Design the sloping front blade of a mini sumo robot, which slides on the ring with its lower edge and shields the ribs that hold it. Three ribs, 3 mm thick, stand behind it on the centre line and 13.3 mm to either side; each has a tab 7 mm long, centred 23 mm up the slope from the lower edge. The blade leans back 47.5° from the ring, has about 48 mm of free length up the slope, and must pass a 100 mm wide gauge. Opponents strike it rearward with 40 N, at worst near an upper corner, or climb on it with 5 N. Production is 600 robots a year.

A plain rectangle of 3 mm acrylic is enough, laser cut with its slots. At 98 mm it uses nearly the full gauge width, so few opponents can slip past its ends. It is 35 mm long, which puts 8.5 mm of sheet above the rib tabs. The slots are 7.3 x 3.3 mm, leaving 0.3 mm for glue.

The worst blow lands about 46 mm off centre, 31 mm outside the outer slot. The part of 40 N that acts square to the sheet is 29.5 N. Beside the slot 27.7 mm of sheet remains, so the bending stress is 29.5 x 31 / (27.7 x 3² / 6) = 22 MPa, about a third of acrylic's strength.

The laser cuts the lower edge square. It slides on its rear corner, and the front face starts 2 mm above the ring, so a thinner blade could get under it. Two spare 3.5 mm holes sit 34.5 mm off centre.

The model, in CadQuery:

```python
"""Wedge."""

import cadquery as cq

SIDES = (1, -1)  # the robot's left, its right
SHEET = 3
WIDTH = 98  # plates, sensors and leads all pass the 100 x 100 gauge of the mini sumo class
TAB_PLAY = 0.3  # takes up the scatter of sheet and cut; a two-part acrylic glue fills it
WEDGE_L = 35
WEDGE_ROW, WEDGE_HOLE_X, WEDGE_HOLE_D = 23, 34.5, 3.5
RIB_PITCH = 13.3
RIB_TAB_L = 7
RIBS = (-RIB_PITCH, 0, RIB_PITCH)

wedge = (
    cq.Workplane("XY")
    .box(WIDTH, WEDGE_L, SHEET, centered=(True, False, False))
    .pushPoints([(x, WEDGE_ROW) for x in RIBS])
    .rect(SHEET + TAB_PLAY, RIB_TAB_L + TAB_PLAY)
    .cutThruAll()
    .pushPoints([(side * WEDGE_HOLE_X, WEDGE_ROW) for side in SIDES])
    .circle(WEDGE_HOLE_D / 2)
    .cutThruAll()
)

result = wedge
```
